- Carries drive past the centre of a robot's wrist, from a mitre gear to a spur gear. Distances run from the mitre gears' common apex.
- Mitre gear: module 2, 20 teeth, 12 mm bore, hub from 16 to 37 mm, 4 mm key.
- One double-row ball bearing, 20 × 47 × 20.6 mm, from 80 mm to 100.6 mm, is the only support.
- Spur gear: module 2, 47 teeth, 20° pressure angle, from 111 to 125 mm, on an axis 64 mm away.
- Up to 14 N m, both ways, at 3,600 rpm, in grease.
- The shaft goes in from the spur end, with bearing and mitre gear already on it.
- 300 a year.

The centre distance asks for a pinion of 64 − 47 = 17 teeth. At 38 mm across it is too small to leave much metal round a keyed bore, so I cut it on the shaft itself. That makes the whole piece 16MnCr5, case hardened, with both seats ground.

The diameters step down from the pinion: 26 mm collar, 20 mm bearing seat, 17 mm, then 12 mm for the mitre gear. Everything slides on from the thin end. The bearing stops at the collar, and a circlip holds its other side.

With one bearing both ends overhang. The mitre gear's 850 N bends the 17 mm section where it meets the seat: 850 × 58 / 482 = 102 MPa. In twist, even the 9.5 mm left under the key seat sees only 83 MPa. The teeth are 17 mm wide and overlap the spur gear at both sides.

The model, in build123d:

```python
"""Offset shaft."""

import math
from collections import namedtuple
from build123d import *

def ring(count, pcd, start=0.0, centre=(0, 0)):
    """Points evenly spaced on a bolt circle."""
    turns = [math.radians(start + 360 * k / count) for k in range(count)]
    return [(centre[0] + pcd / 2 * math.cos(t), centre[1] + pcd / 2 * math.sin(t)) for t in turns]


ORIGIN = (0, 0)
TIGHT = 0.012  # added to a shaft that is pressed into a bearing, k5; keyed hubs share it as a transition fit
Hollow = namedtuple("Hollow", "module teeth pinion width hub_d hub_at hub_m hub_holes tube tube_wall tube_length foot foot_m foot_holes seal")
HOLLOW6 = Hollow(2, 47, 17, 14, 84, 80, 4, ring(6, 70), 40, 3.5, 115, 82, 4, ring(4, 68, 45), (52, 7))
BACKLASH = 0.12
Bearing = namedtuple("Bearing", "bore outside width")
SHAFT_BEARING = Bearing(20, 47, 20.6)  # 3204
Circlip = namedtuple("Circlip", "groove width thick outside")
CIRCLIPS = {20: Circlip(19, 1.3, 1.2, 23.4)}
MITRE_BACK = 37
MITRE_BORE = 12
OFFSET_BEARING_X = 80


def spot(side, at, h):
    """The point at (u, v) across an axis, and h along it."""
    return Vector({"X": (h, at[0], at[1]), "Y": (at[0], h, at[1]), "Z": (at[0], at[1], h)}[side[-1]])


def tangents(outline):
    """For each circle of an outline: where the line before it arrives, the middle of its arc, and where the next line leaves."""
    normals = []
    for (u0, v0, r0), (u1, v1, r1) in zip(outline, outline[1:] + outline[:1]):
        normals.append(math.atan2(v1 - v0, u1 - u0) - math.acos((r0 - r1) / math.hypot(u1 - u0, v1 - v0)))
    arcs = []
    for (u, v, r), a, b in zip(outline, normals[-1:] + normals, normals):
        sweep = (b - a) % math.tau if r >= 0 else -((a - b) % math.tau)
        arcs.append([(u + r * math.cos(t), v + r * math.sin(t)) for t in (a, a + sweep / 2, b)])
    return arcs


def sketch(side, outline, h):
    """The face inside an outline."""
    arcs, edges = [[spot(side, p, h) for p in arc] for arc in tangents(outline)], []
    for arc, following in zip(arcs, arcs[1:] + arcs[:1]):
        if (arc[0] - arc[2]).length > 1e-6:
            edges.append(Edge.make_three_point_arc(*arc))
        edges.append(Edge.make_line(arc[2], following[0]))
    return Face(Wire(edges))


def softened(solid, side, edge):
    """Rounds the rims of a prism: edge is one radius, or one for the low and one for the high end."""
    for end, radius in zip((0, -1), edge if isinstance(edge, tuple) else (edge, edge)):
        if radius:
            solid = solid.fillet(radius, solid.faces().sort_by(getattr(Axis, side[-1]))[end].edges())
    return solid


def slab(side, outline, h0, h1, edge=0):
    return softened(Solid.extrude(sketch(side, outline, h0), spot(side, ORIGIN, h1 - h0)), side, edge)


def disc(side, at, d, h0, h1, edge=0):
    start = Plane(spot(side, at, min(h0, h1)), spot(side, (1, 0), 0), spot(side, ORIGIN, 1))
    return softened(Solid.make_cylinder(d / 2, abs(h1 - h0), start), side, edge)


def polygon(points):
    """A lathe section of (radius, height) points."""
    return Face(Wire.make_polygon([(r, 0, h) for r, h in points]))


def cut(*solids):
    add(list(solids), mode=Mode.SUBTRACT)


def gear_outline(module, teeth, h):
    """Involute teeth, 20 degrees, the first on +x."""
    pitch = module * teeth / 2
    base, tip, root = pitch * math.cos(math.radians(20)), pitch + module, pitch - 1.25 * module
    roll = lambda r: math.tan(a := math.acos(min(1, base / r))) - a
    half = lambda r: (math.pi * module / 2 - BACKLASH) / (2 * pitch) + roll(pitch) - roll(r)
    at = lambda r, a: Vector(r * math.cos(a), r * math.sin(a), h)
    start, edges = max(base, root), []
    for k in range(teeth):
        mid, radii = math.tau * k / teeth, (start, (start + tip) / 2, tip)
        rising, falling = [at(r, mid - half(r)) for r in radii], [at(r, mid + half(r)) for r in radii[::-1]]
        gap = [at(root, mid + half(start)), at(root, mid + math.tau / teeth - half(start))]
        edges += [Edge.make_three_point_arc(*rising), Edge.make_line(rising[2], falling[0]), Edge.make_three_point_arc(*falling), Edge.make_line(*gap)]
        if start > root:
            edges += [Edge.make_line(falling[2], gap[0]), Edge.make_line(gap[1], at(start, mid + math.tau / teeth - half(start)))]
    return Face(Wire(edges))


def cut_teeth(module, teeth, h0, h1):
    cut(disc("Z", ORIGIN, module * (teeth + 2) + 2, h0, h1) - Solid.extrude(gear_outline(module, teeth, h0), (0, 0, h1 - h0)))


def broken(section, edge=0.5):
    """A lathe section, anticlockwise, with its square outside corners chamfered."""
    out = []
    for before, (r, h), after in zip(section[-1:] + section, section, section[1:] + section[:1]):
        a, b = Vector(r - before[0], h - before[1]), Vector(after[0] - r, after[1] - h)
        if r > 0 and abs(a.dot(b)) < 1e-9 and a.cross(b).Z > 0 and min(a.length, b.length) > 2 * edge:
            out += [(r - edge * a.normalized().X, h - edge * a.normalized().Y), (r + edge * b.normalized().X, h + edge * b.normalized().Y)]
        else:
            out.append((r, h))
    return out


def stepped(outside, inside=None):
    """A section from steps (diameter, from, to), lowest first."""
    walk = lambda steps: [(d / 2, h) for d, h0, h1 in steps for h in (h0, h1)]
    return broken(walk(outside) + walk(inside or [(0, outside[0][1], outside[-1][2])])[::-1])


SMALL_KEY = (4, 14, 2.5, 1.8)
MITRE_FRONT, MITRE_KEY_AT = 14, 26
OFFSET_TEETH, OFFSET_SEAT, OFFSET_COLLAR = (109, 126), OFFSET_BEARING_X - 5, OFFSET_BEARING_X + SHAFT_BEARING.width
OFFSET_CLIP = (SHAFT_BEARING.bore, OFFSET_BEARING_X - CIRCLIPS[SHAFT_BEARING.bore].width)  # the shaft, and where its groove begins
OFFSET_SHAFT = stepped([(MITRE_BORE + TIGHT, MITRE_FRONT, MITRE_BACK), (17, MITRE_BACK, OFFSET_SEAT), (SHAFT_BEARING.bore + TIGHT, OFFSET_SEAT, OFFSET_COLLAR),
                        (26, OFFSET_COLLAR, OFFSET_TEETH[0]), (HOLLOW6.module * (HOLLOW6.pinion + 2), *OFFSET_TEETH)])
OFFSET_KEYS = [(SMALL_KEY, MITRE_BORE, MITRE_KEY_AT)]


def key_shape(key, h=0):
    return [(0, h + way * (key[1] - key[0]) / 2, key[0] / 2) for way in (-1, 1)]


def cut_key_seats(keys):
    cut(*[slab("X", key_shape(key, h), d / 2 - key[2], d) for key, d, h in keys])


def cut_groove(d, h):
    clip = CIRCLIPS[d]
    cut(disc("Z", ORIGIN, d + 0.1, h, h + clip.width) - disc("Z", ORIGIN, clip.groove, h, h + clip.width))


with BuildPart() as shaft:
    revolve(polygon(OFFSET_SHAFT), Axis.Z)
    cut_teeth(HOLLOW6.module, HOLLOW6.pinion, OFFSET_TEETH[0] - 1, OFFSET_TEETH[1] + 1)
    cut_key_seats(OFFSET_KEYS)
    cut_groove(*OFFSET_CLIP)

result = shaft.part
```
